Inside a foam-filled refrigerator door, the lower end of a 3.2 mm square torsion bar has to be held so that the bar's torque, up to 2.7 N m, turns the door shut. From the bar's upright axis, the flat front skin is 21.2 mm forward, the side skin 11.2 mm outboard and a gasket groove 14 mm to the rear, while towards the middle of the door there is only foam; a plastic bush ends right below the part, and a tube of 8 mm outside and 5 mm inside diameter that guides the bar stands on top of it. The bar is slid in from above after foaming and must find its seat blind, the part can never be reached again, and 3,000 are needed a year.

Rigid foam is weak, so the torque has to be spread over a large area. The anchor is a flat steel plate, 90 × 34.2 mm, that reaches 80 mm from the axis towards the middle of the door. Its two faces offer 2 × 3,078 mm² to the foam at a mean radius of at least 36 mm, so the shear in the bond is about 2,715 / (6,156 × 36) = 0.012 MPa.

The long front edge lies against the door's skin. This sets the angle of the socket, and so how far the bar is wound.

The socket is a 3.3 mm square, 0.1 mm wider than the bar, so that the bar slides in from above. It is drilled and then broached, because it needs true flats and sharp corners. Without a lead-in, the bar could catch on the socket's rim: the bar is 4.53 mm across its corners, so in the tube's 5 mm bore it can stand 0.24 mm off the axis towards a corner and 0.32 mm towards a flat, and the socket allows only 0.05 mm. The socket's upper end therefore has a 90° countersink of 6 mm diameter. This centres the bar, which then drops in when it is turned to match the square, and it leaves 4.3 of the 5 mm of grip at the corners. The tube still stands on a ring 1 mm wide around the countersink.

The plate is laser-cut from 5 mm S355, which gives the bar 4.3 mm of grip below the countersink, and zinc-plated.

The model, in OpenSCAD:

```openscad
// Bar anchor. Lies against the door's skin, in the foam.

$fn = 96;

T = 0.8;
PLATE_T = 5;
FRONT = -54;
PIVOT_Y = -32;
BAR = 3.2;
ANCHOR_SOCKET = BAR + 0.1;
SINK_D = 6;  // 90 degree countersink, leads the bar into the socket
eps = 0.01;

module block(xs, ys, zs) {
    translate([xs[0], ys[0], zs[0]])
        cube([xs[1] - xs[0], ys[1] - ys[0], zs[1] - zs[0]]);
}

difference() {
    block([-80, 10], [FRONT + T - PIVOT_Y, 13], [0, PLATE_T]);
    translate([0, 0, -eps])
        linear_extrude(PLATE_T + 2 * eps)
            square(ANCHOR_SOCKET, center = true);
    translate([0, 0, PLATE_T - SINK_D / 2])
        cylinder(h = SINK_D / 2 + eps, r1 = 0, r2 = SINK_D / 2 + eps);
}
```
